Behind the front shell of an LC plug, this part backs up the ferrule spring and passes a 67 N cord pull, plus 5.4 N from the spring, into the shell. From the shell's nose face, the shell offers a 3.35 mm square socket from 6.45 to 12.5 mm, side windows 1.1 × 1.8 mm centred at 9.1 mm and a 1 mm roof slot from 4.4 mm; the ferrule flange, a hexagon 2.7 mm across flats with a flat toward the roof, slides in a 2.85 mm hexagon pocket ahead of the socket and must stop at 6.6 mm, and the 2.4 mm spring seats at 11.6 mm round a 1.5 mm guide tube that runs on rearward. A brass post of 1.75 mm bore is embedded from 17 to 22.3 mm (3 mm knurled collar to 18.1 mm, then 2.4 mm), a clip with a 4.57 mm square pocket for each of two plugs, 6.25 mm apart, stops at 14.2 mm and catches each plug with one 0.3 mm barb at 15.25 to 16.95 mm, 0.3 to 1.3 mm above the axis on the plug's outer side, and a soft boot from 19.6 mm has a 3.6 mm bore with a 4.2 mm groove at 21.1 mm; a million are needed yearly.

Everything here lines up along the pull, so the part is moulded in V-0 polyamide 6 straight over the brass post. One core carries the post from behind, and another forms the spring chamber from the front.

The chamber is about 2.55 mm across round the 2.4 mm spring. That leaves a wall of only about 0.3 mm at the nose, which also stops the flange. Barbs 1.7 mm high fill the shell's windows, and their crests lean from 3.9 to 4.3 mm across because the shell's walls lean as they spread. With corners bedded in they bear on 1.2 mm², about 60 MPa under 72 N: the weak point.

A 0.9 mm key fills the roof slot and allows assembly one way up only. Lugs standing out 0.5 mm stop the clip at 14.2 mm, and recesses 0.45 mm deep on both sides take its barbs, so the body fits left or right. The 3.6 mm spigot carries a 4.2 mm bead for the boot.

The part in CadQuery (millimetres):

```python
"""Rear body."""

import math

import cadquery as cq

FRAME, FRAME_R, NOSE_CHAMFER = 4.47, 0.4, 0.25
HALF = FRAME / 2
PLAY, SNAP_PLAY, DRAFT, EDGE_R, LEAD = 0.05, 0.15, 0.5, 0.3, 0.15
HOUSING_L = 12.5
WINDOW_X = 9.1
WINDOW_L = 1.1
WINDOW_R = 0.25
POCKET_AF = 2.85
SOCKET = 3.35
SOCKET_R = 0.4
SPLIT_X, SPLIT_W = 4.4, 1  # in the roof, under the latch: lets the walls spread over the rear body's barbs
FLANGE_END = 5.6
TRAVEL = 1
SPRING_L = 6
BODY_X, SQUARE_X, SPRING_END = FLANGE_END + TRAVEL, HOUSING_L + SNAP_PLAY, FLANGE_END + SPRING_L
LUG_END, SQUARE_END, LUG_OUT, LUG_H = 14.2, 18.7, 0.5, 1
SPRING_BORE, PASSAGE_D = 2.55, 1.75
BARB_SPANS, BARB_L, BARB_H, BARB_LAND = (3.9, 4.3), 1, 1.7, 0.2  # at the barbs' lower and upper edges
RECESS_X, RECESS_L, RECESS_Z, RECESS_H = 16.1, 1.7, 0.8, 1.2
SPIGOT_D, SPIGOT_END, BEAD_D, BEAD_X, BEAD_L = 3.6, 22.3, 4.2, 21.1, 1
COLLAR_D = 3
POST_X = 17
WAIST_X, GROOVE_D = 18.1, 2.4
CLIP_BARB = 0.3


def turned(*stations):
    """A round boss or bore on the plug's axis, from its (x, diameter) stations."""
    profile = [(stations[0][0], 0), *[(x, d / 2) for x, d in stations], (stations[-1][0], 0)]
    return cq.Workplane("XY").polyline(profile).close().revolve(360, (0, 0, 0), (1, 0, 0))


def bead():
    """The ring on the rear body that holds the boot; both flanks slope, so that the boot strips off its core."""
    return turned(
        (BEAD_X - (BEAD_D - SPIGOT_D) / 2, SPIGOT_D),
        (BEAD_X, BEAD_D),
        (BEAD_X + BEAD_L, SPIGOT_D),
    )


def body_room():
    """Spring chamber, and the passage from it to the crimp post, with a lead-in for the guide tube."""
    return turned(
        (BODY_X, SPRING_BORE + PLAY),
        (SPRING_END, SPRING_BORE - PLAY),
        (SPRING_END, PASSAGE_D + LEAD),
        (SPRING_END + EDGE_R, PASSAGE_D),
        (POST_X, PASSAGE_D),
    )


def barbs():
    """The spring holds them against the rear edges of the housing's windows. Their crests lean as the walls do when they spread."""
    catch, foot, flank = WINDOW_X + WINDOW_L / 2, WINDOW_X + WINDOW_L / 2 - BARB_L, SOCKET / 2 - PLAY
    lower, upper = [
        [(foot, 0), (catch, 0), (catch, span / 2), (catch - BARB_LAND, span / 2), (foot, flank)]
        for span in BARB_SPANS
    ]
    pair = (
        cq.Workplane("XY", origin=(0, 0, -BARB_H / 2))
        .polyline(lower).close()
        .workplane(offset=BARB_H)
        .polyline(upper).close()
        .loft()
        .mirror("XZ", union=True)
    )
    window = (
        cq.Workplane("XY", origin=(WINDOW_X, 0, 0))
        .box(WINDOW_L, FRAME, BARB_H)
        .edges("|Y").fillet(WINDOW_R)
    )
    return pair.intersect(window)


def make_crimp_post():
    # The knurled collar holds it in the rear body against pull and twist
    return turned((POST_X, COLLAR_D), (WAIST_X, COLLAR_D), (WAIST_X, GROOVE_D), (SPIGOT_END, GROOVE_D))


key_x, key_z = SPLIT_X + SPLIT_W / 2, POCKET_AF / 2

body = (
    cq.Workplane("YZ", origin=(SQUARE_X, 0, 0))
    .rect(FRAME, FRAME)
    .extrude(SQUARE_END - SQUARE_X)
    .edges("|X").fillet(FRAME_R)
    .faces(">X").edges().chamfer(NOSE_CHAMFER)
)

# The part in the housing's socket narrows towards its front
inset = (SQUARE_X - BODY_X) * math.tan(math.radians(DRAFT))
root = cq.Sketch().rect(SOCKET, SOCKET).vertices().fillet(SOCKET_R)
front = cq.Sketch().rect(SOCKET - 2 * inset, SOCKET - 2 * inset).vertices().fillet(SOCKET_R - inset)
plug = (
    cq.Workplane("YZ", origin=(SQUARE_X, 0, 0))
    .placeSketch(root, front.moved(cq.Location(cq.Vector(0, 0, BODY_X - SQUARE_X))))
    .loft(ruled=True)
)
reach = SOCKET / 2 + LEAD
body = (
    body.union(plug)
    .edges(
        cq.selectors.BoxSelector(
            (SQUARE_X - LEAD, -reach, -reach), (SQUARE_X + LEAD, reach, reach), boundingbox=True
        )
    )
    .fillet(LEAD)
)

# A key that closes the housing's split, and lets the body in one way up only
key = cq.Workplane("XY", origin=((key_x + SQUARE_X) / 2, 0, (key_z + HALF) / 2)).box(
    SQUARE_X - key_x, SPLIT_W - 2 * PLAY, HALF - key_z
)
body = body.union(key).union(barbs())

# Lugs that stop the clip, and recesses for its barbs
lugs = cq.Workplane("XY", origin=((SQUARE_X + LUG_END) / 2, 0, LUG_H / 2 - HALF)).box(
    LUG_END - SQUARE_X, FRAME + 2 * LUG_OUT, LUG_H
)
recesses = (
    cq.Workplane("XY", origin=(RECESS_X, 0, RECESS_Z))
    .pushPoints([(0, -HALF), (0, HALF)])
    .box(RECESS_L, 2 * (CLIP_BARB + SNAP_PLAY), RECESS_H)
)
body = body.union(lugs).cut(recesses)

spigot = turned((SQUARE_END, SPIGOT_D), (SPIGOT_END, SPIGOT_D))
body = body.union(spigot).union(bead()).cut(body_room()).cut(make_crimp_post())

result = body
```
